- Ties a leg press station to its host gym at floor level and holds the two at a fixed distance.
- Datum: the axis of the station's nearer rail, 50 mm above the floor; distances run towards the host.
- Station end: welded to a curved saddle of 33 mm outer radius that wraps 120° of the rail. The saddle's M10 bolts stand 74 mm either side of the centreline, under 20 mm washers.
- Host end: welded to a flange whose near face is at 983 mm.
- Two 4 mm pulley plates, 26 mm apart, stand on top over the last 73 mm. Their feet are 25 mm above the datum.
- Load: a cable pull of 1,880 N towards the station, up to 157 mm above the datum. Count on no help from other ties.
- Coated after welding. 1,500 a year.

A straight stock tube is enough here: it carries compression and a moderate bending moment of 1,880 × 0.157 = 295 Nm.

I choose flat oval tube, 100 wide, 50 high and 2 mm thick, in S235. Its bending stress is 295,000 / 8,090 = 36 MPa. The 50 mm height brings its top to the pulley plates' feet and fits within the saddle, whose edges stand 28.6 mm above the datum. The flat top is 50 mm wide and takes both plates, 34 mm over their outer faces.

Laid flat, the 100 mm width steadies the station against swinging in plan. It leaves 14 mm to the saddle bolts' washers on each side.

The tube is sawn, then coped at one end to the saddle's 33 mm radius. Both ends are closed by welding, so a 5 mm hole underneath vents it.

The model, in OpenSCAD:

```openscad
// Connector.

$fn = 96;

THIN = 3;
VENT = 5;
RAIL_D = 60;
RAIL_Y = 45;
FLANGE_Y = -1028;
CONNECTOR_W = 100;
CONNECTOR_H = 50;
CONNECTOR_WALL = 2;
CONNECTOR_FROM = 22;
CONNECTOR_L = -FLANGE_Y - RAIL_Y;

eps = 0.01;

module slot(length, width) {
    hull()
        for (side = [-1, 1])
            translate([side * (length - width) / 2, 0])
                circle(d = width);
}

module rail() {
    rotate([90, 0, 0])
        cylinder(r = RAIL_D / 2 + THIN, h = 2 * CONNECTOR_W, center = true);
}

module vent() {
    translate([CONNECTOR_L / 2, 0, -CONNECTOR_H])
        cylinder(d = VENT, h = CONNECTOR_H);
}

module connector() {
    difference() {
        translate([CONNECTOR_FROM, 0, 0])
            rotate([90, 0, 90])
                difference() {
                    linear_extrude(CONNECTOR_L - CONNECTOR_FROM)
                        slot(CONNECTOR_W, CONNECTOR_H);
                    translate([0, 0, -eps])
                        linear_extrude(CONNECTOR_L - CONNECTOR_FROM + 2 * eps)
                            slot(CONNECTOR_W - 2 * CONNECTOR_WALL, CONNECTOR_H - 2 * CONNECTOR_WALL);
                }
        rail();
        vent();
    }
}

connector();
```
